Owners open this lid to empty a robot's dust bin and take out its filter.

Datum: the ledge that the lid closes on, z up; x 0 is the recess's middle, y 0 the robot's centreline. The recess is 82 mm along x and runs from y −61.5 to 22, corner radius 3. The bin's top is at z 2.7, and the robot's roof passes 0.3 mm above it. The ledge is 3.3 mm wide and carries soft foam 1 mm thick, to be squeezed by about 30%. At x ±37.7, between y −6 and 6, the bin has edges to catch on, with undersides at z −10. The filter's top is at z −1.8, from y −56.6 to −46.6; keep it down. Foam of the same height stands behind it, to y −42.6. The filter's pull tab, 14 mm wide, lies on top from y −49 to −33 and reaches z −0.2. The fan draws 6 kPa. It must open with finger and thumb. 100,000 a year.

Suction helps: 6 kPa on the 75 × 77 mm opening pulls the lid onto its foam with 35 N. A 2 mm plate then sees about 2.5 MPa, little for polycarbonate. Its underside lies 0.7 mm above the ledge, which squeezes the foam by 30%.

Nothing may stand above the bin, so a knob is out. Two wells, 12 × 26 mm and 8 mm deep, leave a 2.4 mm rib between them to pinch.

Two legs, 10 mm wide and 1.4 mm thick, catch under the edges with 0.5 mm barbs. Bending them costs about 0.8% strain, which polycarbonate takes again and again. The barbs slope at about 40 degrees, so they draw the lid down and let go at a firm pull.

A low rim finds the opening, and a strip ends 0.2 mm above the filter. The mould needs a lifter over each barb.

The part in OpenSCAD (millimetres):

```openscad
// Bin lid, in the robot's coordinates: the recess's middle is at x -80, and the ledge at z 67.

$fn = 96;
eps = 0.01;

WALL = 2;
THIN = 1.6;
DRAFT = 0.6;
BIN_TOP = 69.7;
LID_X = [-121, -39];
LID_Y = [-61.5, 22];
LEDGE_Z = 67;
LEDGE_W = 3.3;
// the lid's snap legs
LEG_Y = [-5, 5];
LEG_T = 1.4;
LEG_Z = 57;
BARB = 0.5;
// a finger and a thumb pinch the rib between two wells
LID_WELL = [12, 26, 8];
LID_RIB = 2.4;
// filter, then foam
FILTER_X = [-114, -48];
FILTER_Y = [-56.6, -46.6, -42.6];
FILTER_TOP = LEDGE_Z - THIN;

under = BIN_TOP - WALL;
middle = (LID_X[0] + LID_X[1]) / 2;
width = LID_WELL[0];
length = LID_WELL[1];
depth = LID_WELL[2];

// A rounded block from start down to end, narrowing by the draft on the way; a negative draft widens it.
module prism(x, y, start, end, radius = 1, draft = DRAFT) {
    height = start - end;
    hull()
        for (cx = [x[0] + radius, x[1] - radius], cy = [y[0] + radius, y[1] - radius])
            translate([cx, cy, end])
                cylinder(h = height, r1 = radius - height * tan(draft), r2 = radius);
}

module centred_prism(size, centre, start, end, radius) {
    prism([centre[0] - size[0] / 2, centre[0] + size[0] / 2],
          [centre[1] - size[1] / 2, centre[1] + size[1] / 2],
          start, end, radius);
}

module lid_outline(inset, start, end, draft = DRAFT) {
    prism([LID_X[0] + inset, LID_X[1] - inset],
          [LID_Y[0] + inset, LID_Y[1] - inset],
          start, end, max(3 - inset, 0.5), draft);
}

// plugs into the bin's opening
module rim() {
    bottom = LEDGE_Z - 3.5;
    difference() {
        lid_outline(LEDGE_W + 0.1, under + eps, bottom);
        lid_outline(LEDGE_W + 1.5, under + 2 * eps, bottom - eps, -DRAFT);
        // room for the legs
        prism([-200, 0], [LEG_Y[0] - 1.5, LEG_Y[1] + 1.5], under + 2 * eps, bottom - eps, draft = -DRAFT);
        // room for the filter
        prism([-200, 0], [-200, FILTER_Y[2] + 3], under + 2 * eps, bottom - eps, draft = -DRAFT);
    }
}

// a ramp of 40 degrees holds each barb against the gasket, and lets go at a pull of 13 N,
// so the lid with its two barbs at about 26 N
module leg(edge, way) {
    leg = [
        [-0.1, under + eps],
        [-0.1 - LEG_T, under + eps],
        [-LEG_T, LEG_Z - 2.6],
        [-0.3, LEG_Z - 2.6],
        [BARB, LEG_Z - 1],
        [BARB, LEG_Z - 0.6],
        [-0.1, LEG_Z + 0.1]
    ];
    intersection() {
        rotate([90, 0, 0])
            linear_extrude(height = LEG_Y[1] - LEG_Y[0] + 2, center = true)
                polygon([for (p = leg) [edge + way * p[0], p[1]]]);
        prism([-200, 0], LEG_Y, under + eps, LEG_Z - 3);
    }
}

difference() {
    union() {
        lid_outline(0.3, BIN_TOP, under, 0);
        rim();

        // The two edges of the lid's opening at which it catches, and the way each barb points.
        leg(LID_X[0] + LEDGE_W, -1);
        leg(LID_X[1] - LEDGE_W, 1);

        // keeps the filter down
        translate([(FILTER_X[0] + FILTER_X[1]) / 2 - 20, FILTER_Y[1] - 5 - 0.7, FILTER_TOP])
            cube([40, 1.4, under - FILTER_TOP + eps]);

        centred_prism([2 * (width + THIN) + LID_RIB, length + 2 * THIN], [middle, 0],
                      under + eps, BIN_TOP - depth - THIN, 2 + THIN);
    }
    for (way = [1, -1])
        centred_prism([width, length], [middle + way * (width + LID_RIB) / 2, 0],
                      BIN_TOP + eps, BIN_TOP - depth, 2);
}
```
